Carrying handles on a 44 kg robot are bent from 10 mm stainless 304 rod. Each rod end needs a part that gives it a firm stand on thin sheet.
- The rod end stops 0.5 mm short of the sheet and is tapped M5. A screw from behind the sheet pulls it down with 3.9 kN.
- Worst load: 215 N along the sheet, acting 52 mm out from it. The joint must not gape.
- On the box, an O-ring of 10 mm bore and 2 mm cord round the rod's end must seal the screw hole.
- This part stays on the rod for good.
- Neighbouring sheet leaves a gap 28 mm wide for it.
- Eight per robot, 2,400 a year.

The load makes 215 × 0.052 = 11 N m at the sheet. A bare 10 mm rod end with its M5 hole would gape at about 6 N m, so the seat has to be wider. I take a flange 22 mm across with a 15.4 mm recess. That ring opens at 3.9 kN × 4.1 mm = 16 N m, and fits the 28 mm gap.

The recess is 1.5 mm deep, so it squeezes the 2 mm O-ring by a quarter while metal still meets metal outside it.

Above the 3 mm flange stands a 14 mm boss, bored 10.1 mm for the rod. Its 2 mm wall suits a TIG weld round the mouth, and at 8 mm from the sheet the bead stays away from the seat. Steel 304 matches the rod and welds well. The part is turned from bar, boss and bore in one chucking, then the seat and recess.

The model, in CadQuery:

```python
"""Side handle foot. Welded round the rod's end. Its seat stays shut to 16 N m, against 11 of the carrying load; on the box, an O-ring lies in its recess."""

import cadquery as cq

O_GROOVE = (2.7, 1.5)
HANDLE_D = 10
FOOT_D = 22
FOOT_T = 3
FOOT_BOSS_D = 14
FOOT_H = 8

foot = (
    cq.Workplane("XY")
    .circle(FOOT_D / 2)
    .extrude(FOOT_T)
    .faces(">Z")
    .workplane()
    .circle(FOOT_BOSS_D / 2)
    .extrude(FOOT_H - FOOT_T)
    .faces(">Z")
    .workplane()
    .hole(HANDLE_D + 0.1)
    .faces("<Z")
    .workplane()
    .hole(HANDLE_D + 2 * O_GROOVE[0], O_GROOVE[1])
)

result = foot
```
